- Housing of a wafer-spinning motor; 300 a year. Millimetres; z from the rear face, r from the axis.
- Flange seats at z43: spigot Ø127×2.5; six M3×30 screws from behind, r66.5, from 18°, 5 engaged; two Ø4 pins, r67, 162°/342°, projecting 26.
- Stator core: Ø126.9, z27–39.95, bonded in with epoxy; Ø2.5 pin, r60.2, 280°. End turns begin at z21.65.
- Screen: Ø123, seated at z20.
- Resolver: Ø107.85, z15.8–18.6; ear 8 wide to r60 at 108°; M3 clamps, r57, 68°/188°/308°.
- Board spacers at z16.2: M2, r57.3, 140°/152°.
- Leads pass forward: Ø4.5 at r59.2, 10°; Ø3.2 at r57, 210.6°.
- Cover: Ø125×3.5; four M3, r58, from 78°; Ø3 dowel, r58.5, 288°.
- Cable glands, z10.1: M12 60°, M8 96°/120°. Gas: M5, z25.5, 224°. Earth: M3, r57.8, −1°.
- Takes 6 N m and 90 W of heat; low mass matters.

The body has to carry heat out of the core and stay light, so it is 6061. At 300 a year it is turned from tube, then milled from both ends and indexed for the four ports in its wall.

The outside is 141 mm. That leaves 7 mm of wall round the core, and 1 mm on each side of the 6 mm counterbores for the flange screws. These are 18 mm deep, so a 30 mm screw reaches 5 mm into the flange.

The core stands on a 1.5 mm shoulder at z = 27. Behind it the bore is 124 mm, which gives the end turns room. An inward web carries the screen on its front and the resolver on its rear. Grooves in the corners of both stator seats let sharp-edged sheets sit flat.

Curved pockets in the rear cavity make room for plugs, wires and clamps. Black anodising protects the outside; fits, threads, the earth seat and the faces that flange and cover are clamped to, at z = 43 and z = 3.5, are masked, so that earth reaches flange and cover. The cover's own seating face must be bare too.

CAD program (CadQuery, mm):

```python
"""Body. Origin: the rear face."""

import cadquery as cq
from math import asin, cos, degrees, radians, sin, tan

BODY_D, BODY_H = 141, 43
PURGE_ANGLE, PURGE_Z = 224, 25.5
PURGE_SPOT_D = 8
PURGE_SEAT_R = 70.3
EDGE, LEAD_IN = 0.3, 0.5
CUT_PLAY = 0.15
RELIEF_W, RELIEF = 0.6, 0.3  # corner grooves behind sharp laminations
TAP_DRILL = {2: 1.6, 3: 2.5, 4: 3.3, 5: 4.2, 8: 6.8, 12: 10.5}
DRILL_POINT, SPOT_POINT = 140, 118
REAM_STOCK, PRESS = 0.2, 0.02
THREAD_L = 6
TAP_ROOM = 1.5
M3_CLEAR = 3.4
M3_CBORE_D = 6
SHEET_T = 0.35
STATOR_D = 127
SLOTS = 18
TOOTH = 360 / SLOTS
TOOTH_W = 9
STATOR_Z = 27
STATOR_PIN_R = 60.2
STATOR_PIN_D = 2.5
STATOR_PIN_ANGLE = 280
STATOR_PIN_Z = 16.5
LINER_T = 0.25
COIL_T = 3
COIL_W = TOOTH_W + 2 * (LINER_T + COIL_T)
THERMISTOR_R = 57
THERMISTOR_TOOTH = 11
SHEATH_D = 3.2
THERMISTOR_WAY = (THERMISTOR_R, THERMISTOR_TOOTH * TOOTH - degrees(asin((COIL_W + SHEATH_D) / 2 / THERMISTOR_R)), 3.8)  # radius, angle, diameter
PHASE_WAY = (59.2, 10, 4.5)
RESOLVER_SHEETS = 8
RESOLVER_Z = 15.8
RESOLVER_H = RESOLVER_SHEETS * SHEET_T
RESOLVER_D = 108
RESOLVER_FLOOR_R = 50.5
EAR_W, EAR_R, EAR_CORNER, EAR_ANGLE = 8, 60, 2.5, 108  # it clocks the stator, and carries the terminal block
CLAMP_R = 57
CLAMP_HEEL = 0.4
CLAMP_ANGLES = (68, 188, 308)
BOARD_ANGLE = 146
BOARD_SCREWS = [(57, -6), (57, 6)]
COVER_D = 125
COVER_T = 3.5
COVER_PCD = 116
COVER_SCREWS = 4
COVER_ANGLE = 78
CAVITY_D, CAVITY_Z, SHELF_Z = 110, RESOLVER_Z + CLAMP_HEEL, 15
WEB_D, WEB_Z, WINDING_ROOM_D = 105, 20, 124
SCREWS, SCREW_ANGLE = 6, 18  # tie screws
TIE_PCD = 133
TIE_Z = 18
DOWEL_D = 3
DOWEL_IN = 5
COVER_DOWEL = (58.5, 288)
GUIDE_L = 32
GUIDE_IN = 6
GUIDE_HOLE_D = 4.3
GUIDES = ((67, 162), (67, 342))
GUIDE_HOLE_L = GUIDE_L - GUIDE_IN + 1
POCKET_W = 13.2
POCKETS = ((-1, 56, SHELF_Z), (56, 68, CAVITY_Z), (94, 158, CAVITY_Z), (188, 211, CAVITY_Z), (305, 311, CAVITY_Z))  # for wires, plugs and clamps: from and to angle, floor
EARTH_R = 57.8
EARTH_ANGLE = -1
GLAND_Z = 10.1
GLAND_SEAT_R = 69.9
POWER_ANGLE, RESOLVER_ANGLE, INDEX_ANGLE = 60, 96, 120
POWER_SPOT_D, SIGNAL_SPOT_D = 17, 14
COVER_ANGLES = [COVER_ANGLE + k * 360 / COVER_SCREWS for k in range(COVER_SCREWS)]
GLANDS = ((POWER_ANGLE, 12, POWER_SPOT_D), (RESOLVER_ANGLE, 8, SIGNAL_SPOT_D), (INDEX_ANGLE, 8, SIGNAL_SPOT_D))


def around(r, angle):
    """The x and y of a place at a radius and angle."""
    return r * cos(radians(angle)), r * sin(radians(angle))


def radial(r, angle, z):
    """A workplane on the wall, with its z pointing outward."""
    return cq.Workplane(cq.Plane((*around(r, angle), z), (0, 0, 1), (*around(1, angle), 0)))


def turned(corners):
    """A turned piece through corners (r, z) or (r, z, chamfer)."""
    points = []
    for i, (r, z, *edge) in enumerate(corners):
        corner = cq.Vector(r, z, 0)
        if edge:
            for other in (corners[i - 1], corners[(i + 1) % len(corners)]):
                side = cq.Vector(other[0], other[1], 0) - corner
                points.append(corner + side.normalized() * edge[0])
        else:
            points.append(corner)
    return cq.Workplane("XZ").polyline(points).close().revolve(360, (0, 0, 0), (0, 1, 0))


def hole(d, depth, mouth=0, sized=0, sized_l=0, mouth_angle=SPOT_POINT):
    """A drilled hole from z = 0 downward with its point and its chamfered mouth, tapped or reamed to sized over sized_l."""
    top = sized or d
    side = [(mouth / 2, 0), (top / 2, (top - mouth) / 2 / tan(radians(mouth_angle / 2)))] if mouth else [(top / 2, 0)]
    if sized:
        side += [(sized / 2, -sized_l), (d / 2, -sized_l)]
    return turned([(0, 0), *side, (d / 2, -depth), (0, -depth - d / 2 / tan(radians(DRILL_POINT / 2)))])


def tapped(size, length=THREAD_L):
    return hole(TAP_DRILL[size], length + TAP_ROOM, size + 2 * EDGE, size, length)


def reamed(pin_d, depth):
    return hole(pin_d - REAM_STOCK, depth + 1, pin_d + 2 * EDGE, pin_d - PRESS, depth)


def flipped(tool):
    return tool.rotate((0, 0, 0), (1, 0, 0), 180)


def arc_slot(r, width, start, end, z):
    """The outline of a round-ended slot along an arc, at height z."""
    inner, outer, middle = r - width / 2, r + width / 2, (start + end) / 2
    (start_x, start_y), (end_x, end_y) = around(r, start), around(r, end)
    start_dx, start_dy = around(width / 2, start - 90)
    end_dx, end_dy = around(width / 2, end + 90)
    return (
        cq.Workplane(origin=(0, 0, z))
        .moveTo(*around(outer, start))
        .threePointArc(around(outer, middle), around(outer, end))
        .threePointArc((end_x + end_dx, end_y + end_dy), around(inner, end))
        .threePointArc(around(inner, middle), around(inner, start))
        .threePointArc((start_x + start_dx, start_y + start_dy), around(outer, start))
        .close()
    )


RESOLVER_TOP = RESOLVER_Z + RESOLVER_H
BODY_WALL = [(BODY_D / 2, 0, LEAD_IN), (BODY_D / 2, BODY_H, EDGE)]
BODY_FRONT = [(STATOR_D / 2, BODY_H, EDGE), (STATOR_D / 2, STATOR_Z), (WINDING_ROOM_D / 2, STATOR_Z), (WINDING_ROOM_D / 2, WEB_Z), (WEB_D / 2, WEB_Z)]
BODY_REAR = [(COVER_D / 2, 0, EDGE), (COVER_D / 2, COVER_T), (CAVITY_D / 2, COVER_T, EDGE), (CAVITY_D / 2, CAVITY_Z), (RESOLVER_D / 2, CAVITY_Z, EDGE),
             (RESOLVER_D / 2, RESOLVER_TOP), (WEB_D / 2, RESOLVER_TOP)]
EAR_SLOT_W, EAR_SLOT_R = EAR_W + CUT_PLAY, EAR_R + 0.5


def ear(width, reach, height):
    """From inside the resolver's rim outward along x."""
    return (
        cq.Workplane()
        .box(reach - RESOLVER_FLOOR_R - 1, width, height, centered=(False, True, False))
        .edges("|Z and >X")
        .fillet(EAR_CORNER)
        .translate((RESOLVER_FLOOR_R + 1, 0, 0))
    )


body = turned(BODY_WALL + BODY_FRONT + BODY_REAR[::-1])
for seat_d, z in ((STATOR_D, STATOR_Z), (RESOLVER_D, RESOLVER_TOP - RELIEF_W)):  # corner reliefs
    body = body.cut(cq.Workplane(origin=(0, 0, z)).circle(seat_d / 2 + RELIEF).extrude(RELIEF_W))
for start, end, floor in POCKETS:
    body = body.cut(arc_slot(CAVITY_D / 2, POCKET_W, start, end, COVER_T).extrude(floor - COVER_T))
body = body.cut(
    ear(EAR_SLOT_W, EAR_SLOT_R, RESOLVER_TOP - CAVITY_Z)
    .rotate((0, 0, 0), (0, 0, 1), EAR_ANGLE)
    .translate((0, 0, CAVITY_Z))
)
for r, angle, way_d in (PHASE_WAY, THERMISTOR_WAY):
    body = body.cut(cq.Workplane(origin=(*around(r, angle), SHELF_Z)).circle(way_d / 2).extrude(WEB_Z - SHELF_Z))
body = body.cut(  # M3
    cq.Workplane(origin=(0, 0, SHELF_Z))
    .pushPoints([around(CLAMP_R, a) for a in CLAMP_ANGLES] + [around(EARTH_R, EARTH_ANGLE)])
    .circle(3 / 2)
    .extrude(WEB_Z - SHELF_Z)
)
body = body.cut(  # M2
    cq.Workplane(origin=(0, 0, CAVITY_Z))
    .transformed(rotate=(0, 0, BOARD_ANGLE))
    .pushPoints(BOARD_SCREWS)
    .circle(2 / 2)
    .extrude(WEB_Z - CAVITY_Z)
)
for tie_d, depth in ((M3_CLEAR, BODY_H), (M3_CBORE_D, TIE_Z)):
    body = body.cut(cq.Workplane().polarArray(TIE_PCD / 2, SCREW_ANGLE, 360, SCREWS).circle(tie_d / 2).extrude(depth))
for angle in COVER_ANGLES:
    body = body.cut(flipped(tapped(3)).translate((*around(COVER_PCD / 2, angle), COVER_T)))
body = body.cut(flipped(reamed(DOWEL_D, DOWEL_IN)).translate((*around(*COVER_DOWEL), COVER_T)))
for place in GUIDES:
    body = body.cut(hole(GUIDE_HOLE_D, GUIDE_HOLE_L, GUIDE_HOLE_D + 2 * EDGE).translate((*around(*place), BODY_H)))
body = body.cut(reamed(STATOR_PIN_D, WEB_Z - STATOR_PIN_Z).translate((*around(STATOR_PIN_R, STATOR_PIN_ANGLE), WEB_Z)))
for angle, thread, spot_d in GLANDS:
    body = body.cut(radial(GLAND_SEAT_R, angle, GLAND_Z).circle(spot_d / 2).extrude(2))
    body = body.cut(radial(GLAND_SEAT_R, angle, GLAND_Z).circle(thread / 2).extrude(-(GLAND_SEAT_R - CAVITY_D / 2)))
# M5 port for dry gas, which sweeps the winding and leaves by the cover's vent
body = body.cut(radial(PURGE_SEAT_R, PURGE_ANGLE, PURGE_Z).circle(PURGE_SPOT_D / 2).extrude(2))
body = body.cut(radial(PURGE_SEAT_R, PURGE_ANGLE, PURGE_Z).circle(5 / 2).extrude(-(PURGE_SEAT_R - WINDING_ROOM_D / 2 + 1)))

result = body
```
